- Job: keep rain and spray mist from entering between a drone's body and the canopy over its electronics.
- Body rim: flat, 3 mm wide. Its outer edge is a 16-cornered outline, symmetrical about both axes. From the centre, one quarter's corners are (176, 33), (138, 64), (118, 135) and (54, 172) mm.
- Canopy: its edge stands over the rim, from 0.5 mm outside the outline to about 1.8 mm inside it.
- Gap: screw posts hold the canopy 2 mm above the rim. The screws can't be relied on to pull it closer.
- The canopy is taken off for service and refitted. The seal stays on the body.
- Exposure: sun, fertiliser, pesticide, hose rinsing.
- 3,000 a year.

The gap is fixed at 2 mm, so the seal has to fill it without much force on a thin canopy. Closed-cell sponge does that: 3 mm sheet is squeezed by 1 mm, a third of its thickness, and its closed cells don't soak up spray.

The shape is a flat closed loop, cut in one piece from sheet on a steel-rule die. It has no joint that could open at a corner.

The band follows the rim's outline and is 3.5 mm wide. It reaches 0.3 mm past the outer edge and 0.2 mm past the inner one, so a small error in gluing still leaves the rim covered. The canopy's edge presses on the outer part of the band. The seal is bonded to the rim, and the canopy lifts off it freely.

CAD program (CadQuery, mm):

```python
"""Canopy seal."""

import cadquery as cq

SOCKET_R = 176
NOSE_Y = 172
BODY_QUARTER = [(SOCKET_R, 33), (138, 64), (118, 135), (54, NOSE_Y)]
BODY_WALL = 3
SEAL_T = 3


def mirrored(half):
    """A closed outline from its half above the x axis."""
    return [*half, *((x, -y) for x, y in reversed(half) if y)]


def quartered(quarter):
    return mirrored([*quarter, *((-x, y) for x, y in reversed(quarter) if x)])


BODY_OUTLINE = quartered(BODY_QUARTER)

outline = cq.Workplane("XY").polyline(BODY_OUTLINE).close()
opening = (
    cq.Workplane("XY")
    .polyline(BODY_OUTLINE)
    .close()
    .offset2D(-BODY_WALL - 0.2, "intersection")
    .extrude(SEAL_T)
)
seal = outline.offset2D(0.3, "intersection").extrude(SEAL_T).cut(opening)

result = seal
```
